Upper half of a sealed mower chassis, under a loose outer shell. Millimetres from the ground under the rear axle; x aft, z up.
- Tub: joint z 156; half outline (−408, 118), (−350, 118), (−320, 140), (−165, 140), (−125, 118), (90, 118). Sponge cord 1 to 5 outside it; 16 screws of 4.2 beyond.
- Shell springs, bore 13.6: (−298, ±96, 178), (55, ±96, 190); 43 N sideways in all.
- Rubber buffers 13 × 21 × 10: (−376, ±92, 178), (−84, ±58, 243).
- Below: vision board, back z 166, centre x −348, screws (±42, ±50), pressed up by a thermal pad at x −360; antenna board, z 231.5, centre (−212, 50.5), screws (±25, ±25); sensor boards, z 231.5, at (−228, 0), (−88, 0), screws y ±14.
- Gears that could creep off their upright shafts: x −147 and −119, tops z 235.4.
- Sockets Ø16: (−325, ±80), (28, 92). Vent Ø12: (28, −92).
- Rain, hose. 50,000 a year.

The lid must stay flat on its seal while the shell knocks against it from above. I mould it in PC-ABS with 4 mm walls and a flat flange that reaches 8 mm past the outline and covers the cord; round ears beyond it take the screws.

The roof follows what is inside: 178 mm high over the vision board, 190 at the tail, and a dome to 243 over the gears and the antenna. One high roof would take the shell's room for its springs.

Spigots of 14 mm grip the 13.6 mm bores of the springs. Hollow pegs hold the buffers, so no thick lump sinks the wall.

Underneath, bosses put each board at its height. A ring of 21 mm backs the vision board at x −360, because the thermal pad would otherwise bow it. Two short tubes end 0.5 mm over the gears and keep them on their shafts. The sides have 3 to 4 degrees of draft, and all bosses point along the pull.

CAD program (FreeCAD, mm):

```python
"""Lid."""

import math
import FreeCAD as App
import Part
from FreeCAD import Vector

WALL = 3
THIN_WALL = 2.5
CHASSIS_WALL = 4
DRAFT = 1
BOSS_DRAFT = 0.6
CHASSIS_COVE = CHASSIS_WALL / 2
LARGE, SMALL = 4.2, 2.9  # thread-forming screws
PILOT = {SMALL: 2.3}
BOSS = {LARGE: 8.6, SMALL: 6.2}
CLEAR = {LARGE: 4.6}
FRONT_DECK, REAR_DECK, DOME_Z = 178, 190, 243
POSTS = [(x, y, z) for x, z in ((-298, FRONT_DECK), (55, REAR_DECK)) for y in (-96, 96)]
POST_SPRING = (2.2, 18, 22)  # wire, outside, fitted length; the four take 43 N at the aft stop, and the shell slides 1.6 on a slope of 24 degrees
SPIGOT_R = POST_SPRING[1] / 2 - POST_SPRING[0] + 0.2  # the end coils open by 0.4 and grip with about 110 N
FEELERS = [(-228, 0), (-88, 0)]
BUFFERS = [(x, side * y, z) for x, y, z in ((-376, 92, FRONT_DECK), (-84, 58, DOME_Z)) for side in (-1, 1)]  # wide apart, so that they also limit the shell's yaw and keep the tail cover 2.5 off the tyres
BUFFER = (13, 21, 10)
TUB = [(-408, 118, 38), (-350, 118, 30), (-320, 140, 30), (-165, 140, 30), (-125, 118, 30), (90, 118, 25)]  # half outline at the rim
RIM_Z = 156
FLANGE_W = 8
LID_DRAFT = 3
LID_ROOF = [(104, 151, 0), (70, REAR_DECK, 8), (-130, REAR_DECK, 8), (-150, FRONT_DECK, 8), (-440, FRONT_DECK, 0)]
DOME, DOME_PLAN, DOME_FOOT = [(-4, 169, 0), (-63, DOME_Z, 10), (-248, DOME_Z, 10), (-290, 217, 0)], (-282, 10, 90, 25), 170
LID_SCREWS = [(-420.5, 80), (-362, 130.5), (-300, 152.5), (-240, 152.5), (-180, 152.5), (-68, 130.5), (62, 130.5), (102.5, 50)]
BULKHEADS, BULKHEAD_D = [(-325, -80, FRONT_DECK), (-325, 80, FRONT_DECK), (28, 92, REAR_DECK)], 16
VENT, VENT_D = (28, -92, REAR_DECK), 12
ANTENNA = (-212, 50.5)
ANTENNA_SCREWS = [(x, y) for x in (-25, 25) for y in (-25, 25)]
DISC_X = -200
LEAD_X = 53
MODULE, PINION_TEETH, GEAR_TEETH, GEAR_Z = 1, 17, 39, (231, 235.4)
LIFT_MOTOR_X = LEAD_X + MODULE * (PINION_TEETH + GEAR_TEETH) / 2
VISION_BOARD_AT = (-348, 0, 166)
VISION_SCREWS = [(x, y) for x in (-42, 42) for y in (-50, 50)]
PROCESSOR, PROCESSOR_AT = (23, 23, 2), (-12, 0)
SINK_AT = (VISION_BOARD_AT[0] + PROCESSOR_AT[0], 0)  # the sink lies under the nose, in the open air: 5.4 K/W, so 68 C at 6 W on a day of 35 C
HALL_SCREWS = [(-14, 0), (14, 0)]
HALL_DROP = 231.5


def tan(degrees):
    return math.tan(math.radians(degrees))


def both_sides(places):
    return [(x, side * y) for x, y in places for side in (-1, 1)]


def symmetric(half):
    """The whole outline from its +y half, which runs from front to rear."""
    return [(x, -y, r) for x, y, r in half] + half[::-1]


def oblong(x0, x1, half, radius):
    return symmetric([(x0, half, radius), (x1, half, radius)])


def about(centre, places):
    return [(centre[0] + x, centre[1] + y) for x, y in places]


def grown(points, by):
    """The corners of an outline whose sides are moved outward."""
    out = []
    for a, b, c in zip(points[-1:] + points[:-1], points, points[1:] + points[:1]):
        u, v = [Vector(q[1] - p[1], p[0] - q[0], 0).normalize() for p, q in ((a, b), (b, c))]
        shift = (u + v) * (by / (1 + u.dot(v)))
        radius = b[2]
        out.append((b[0] + shift.x, b[1] + shift.y, radius and max(radius + math.copysign(1, u.cross(v).z) * by, 0.3)))
    return out


def outline(corners, z=0, grow=0):
    """A wire of straight sides and rounded corners."""
    corners = grown(corners, grow)
    points, bends = [Vector(x, y, z) for x, y, _ in corners], []
    for k, (here, (_, _, radius)) in enumerate(zip(points, corners)):
        if not radius:
            bends.append((here,))
            continue
        u = (points[k - 1] - here).normalize()
        v = (points[(k + 1) % len(points)] - here).normalize()
        half = u.getAngle(v) / 2
        reach = radius / math.tan(half)
        middle = (u + v).normalize() * (radius / math.sin(half) - radius)
        bends.append((here + u * reach, here + middle, here + v * reach))
    edges = []
    for bend, after in zip(bends, bends[1:] + bends[:1]):
        if len(bend) > 1:
            edges.append(Part.Arc(*bend).toShape())
        edges.append(Part.LineSegment(bend[-1], after[0]).toShape())
    return Part.Wire(edges)


def pad(corners, z0, z1, draft, grow=0):
    """An extrusion from z0 to z1 that narrows by its draft on the way."""
    lower = outline(corners, z0, grow)
    upper = outline(corners, z1, grow - (z1 - z0) * tan(draft))
    return Part.makeLoft([lower, upper], True, True)


def across(corners, half=300, grow=0):
    """A side profile of (x, z, radius), extruded across the mower."""
    solid = Part.Face(outline(corners, -half, grow)).extrude(Vector(0, 0, 2 * half))
    return solid.rotated(Vector(0, 0, 0), Vector(1, 0, 0), 90)


def turned(profile, places):
    """A revolved profile at each place."""
    points = [Vector(r, 0, z) for r, z in profile]
    face = Part.Face(Part.makePolygon(points + points[:1]))
    solid = face.revolve(Vector(0, 0, 0), Vector(0, 0, 1), 360)
    return [solid.translated(Vector(*place)) for place in places]


def pins(places, z0, z1, d, draft=0):
    """Round posts or holes, d across at z0, that narrow by their draft toward z1."""
    return turned([(0, z0), (d / 2, z0), (d / 2 - abs(z1 - z0) * tan(draft), z1), (0, z1)], places)


def tube(bore, outside, z0, z1, places, draft=0):
    """A ring whose wall thins by its draft toward z1."""
    lean = abs(z1 - z0) * tan(draft)
    return turned([(bore / 2, z0), (outside / 2, z0), (outside / 2 - lean, z1), (bore / 2 + lean, z1)], places)


def bosses(places, mouth, root, size):
    return pins(places, mouth, root, BOSS[size], -BOSS_DRAFT)


def pilots(places, mouth, floor, size):
    """Cored holes for thread-forming screws, with a lead-in."""
    r, lead = PILOT[size] / 2, math.copysign(0.5, floor - mouth)
    return turned([(0, mouth - lead), (r + 0.8, mouth - lead), (r, mouth + lead), (r - abs(floor - mouth) * tan(0.55), floor), (0, floor)], places)


def flange_root(part, z):
    """The edges at which walls stand on the flat face at z."""
    flats = [f for f in part.Faces if f.BoundBox.ZLength < 0.01 and abs(f.CenterOfMass.z - z) < 0.1]
    face = max(flats, key=lambda f: f.Area)
    outer = face.OuterWire
    return [edge for wire in face.Wires if not wire.isSame(outer) for edge in wire.Edges]


def creases(body, z):
    """The edges above z at which the faces of a body meet at an angle."""
    edges = []
    for edge in body.Edges:
        middle = edge.valueAt(sum(edge.ParameterRange) / 2)
        if not z + 1 < middle.z < DOME_Z + 1:
            continue
        normals = [face.normalAt(*face.Surface.parameter(middle)) for face in body.ancestorsOfType(edge, Part.Face)]
        if normals[0].cross(normals[-1]).Length > math.sin(math.radians(20)):
            edges.append(edge)
    return edges


def lid_body(inset=0):
    """The lid as one solid, or the room inside it; the wall keeps its thickness round each corner."""
    body = pad(symmetric(TUB), RIM_Z, 200, LID_DRAFT, -inset)
    body = body.common(across([(-440, 140, 0), (104, 140, 0), *LID_ROOF], grow=-inset))
    body = body.makeFillet(CHASSIS_COVE + CHASSIS_WALL - inset, creases(body, RIM_Z))
    dome = pad(oblong(*DOME_PLAN), DOME_FOOT, 250, 4, -inset)
    dome = dome.common(across([(-290, 160, 0), (DOME[0][0], 160, 0), *DOME], grow=-inset))
    dome = dome.makeFillet(CHASSIS_COVE + CHASSIS_WALL - inset, creases(dome, DOME_FOOT))
    body = body.fuse(dome).removeSplitter()
    return body.makeFillet(CHASSIS_COVE + inset, creases(body, RIM_Z))


def make_lid():
    rim, screws, ceiling = symmetric(TUB), both_sides(LID_SCREWS), FRONT_DECK - CHASSIS_WALL
    vision, antenna = about(VISION_BOARD_AT, VISION_SCREWS), about(ANTENNA, ANTENNA_SCREWS)
    hall = [(x - v, y + u) for x, y in FEELERS for u, v in HALL_SCREWS]

    lid = lid_body().fuse(pad(rim, RIM_Z, RIM_Z + CHASSIS_WALL, LID_DRAFT, FLANGE_W)).removeSplitter()
    lid = lid.makeFillet(CHASSIS_COVE, flange_root(lid, RIM_Z + CHASSIS_WALL))
    lid = lid.fuse(pins(screws, RIM_Z, RIM_Z + CHASSIS_WALL, BOSS[LARGE] + 3, BOSS_DRAFT)).removeSplitter()
    lid = lid.cut(lid_body(CHASSIS_WALL))
    lid = lid.cut(pins(screws, RIM_Z, RIM_Z + CHASSIS_WALL, CLEAR[LARGE]))

    added = turned([(SPIGOT_R - 2.6, -1), (SPIGOT_R, -1), (SPIGOT_R, 3), (SPIGOT_R - 0.6, 4), (SPIGOT_R - 2.4, 4)], POSTS)
    r, high = BUFFER[0] / 2, BUFFER[2]
    added += turned([(0, -1), (r + 0.3, -1), (r + 0.2, high - 0.5), (r - 0.8, high + 0.5), (0, high + 0.5)], BUFFERS)
    removed = pins(BUFFERS, -CHASSIS_WALL, high - THIN_WALL, 2 * (r - WALL), DRAFT)
    added += bosses(hall, HALL_DROP, DOME_Z - 2, SMALL)
    removed += pilots(hall, HALL_DROP, DOME_Z - 2.6, SMALL)
    added += tube(6.5, 10.5, DOME_Z - 2, GEAR_Z[1] + 0.5, [(DISC_X + LEAD_X, 0), (DISC_X + LIFT_MOTOR_X, 0)], DRAFT)  # these keep the lift's gears on their shafts
    added += bosses(vision, VISION_BOARD_AT[2], ceiling + 1, SMALL)
    removed += pilots(vision, VISION_BOARD_AT[2], ceiling + 0.5, SMALL)
    added += tube(PROCESSOR[0] - 7, PROCESSOR[0] - 2, ceiling + 1, VISION_BOARD_AT[2], [SINK_AT], DRAFT)  # backs the board against the gap pad
    added += bosses(antenna, HALL_DROP, DOME_Z - 2, SMALL)
    removed += pilots(antenna, HALL_DROP, DOME_Z - 2.6, SMALL)
    removed += pins(BULKHEADS, -5, 1, BULKHEAD_D + 0.3)
    removed += pins([VENT], -5, 1, VENT_D)
    return lid.fuse(added).removeSplitter().cut(removed)


result = make_lid()
Part.show(result)
```
